A belt idler hangs under a shelf on an M5 bolt, and this part sets its height. One is needed a year.

- Above: flat underside of a plastic shelf. The bolt passes through a slot there, 5.5 mm wide and 13.5 mm long, and is moved along it to tension the belt.
- Below: the idler's fixed hub, 8 mm across. The hub's end face is 7.5 mm under the shelf.
- The idler's turning wheel is 18 mm across, and its face lies only 0.2 mm below the hub's.
- Load: bolt clamping, plus up to 92 N of belt pull sideways, 12 mm below the shelf.
- Blown sand and salt air.

The two ends want different diameters. At the shelf, the part has to bridge a 5.5 mm slot and resist the belt's tilting moment of 92 N x 12 mm = 1.1 N m. It is 14 mm wide there, which leaves almost 4 mm of bearing on each side of the slot. At the idler it may touch only the fixed hub, so it narrows to 8 mm.

A 45° cone over the last 3 mm joins the two and keeps clear of the wheel, which is just 0.2 mm below the hub face. The bore is 5.5 mm for the M5 bolt. It is turned from aluminium 6061-T6 bar, narrow end outward, and faced on both sides to 7.5 mm, because that length puts the belt at its height.

The model, in build123d:

```python
"""Idler spacer. Wide under the shelf and narrow at the idler's hub. Drawn upside down: z runs from the shelf's underside down to the hub"""

from build123d import *

CLEAR = {2.2: 2.6, 2.9: 3.4, 3: 3.4, 5: 5.5, 8: 8.2}
PULLEY_HUB_L, PULLEY_FLANGE, PULLEY_FACE = 7, 1, 7
PULLEY_MID = PULLEY_HUB_L + PULLEY_FLANGE + PULLEY_FACE / 2
IDLER_HUB_D = 8
IDLER_HUB_L = 9
SPACER_EDGE = 0.3
RING_L = 2
MOTOR_Y = 5.5
SHELF_Z = 157
SHELF_T = 7
IDLER_SPACER_D = 14
PULLEY_LIFT = MOTOR_Y + RING_L
BELT_Z = SHELF_Z - PULLEY_LIFT - PULLEY_MID
IDLER_SPACER_L = SHELF_Z - SHELF_T - BELT_Z - IDLER_HUB_L / 2

bore, wide, narrow = CLEAR[5] / 2, IDLER_SPACER_D / 2, IDLER_HUB_D / 2
with BuildPart() as spacer:
    with BuildSketch(Plane.XZ):
        Polygon((bore, 0), (wide - SPACER_EDGE, 0), (wide, SPACER_EDGE), (wide, IDLER_SPACER_L - wide + narrow), (narrow, IDLER_SPACER_L), (bore, IDLER_SPACER_L), align=None)
    revolve(axis=Axis.Z)

result = spacer.part
```
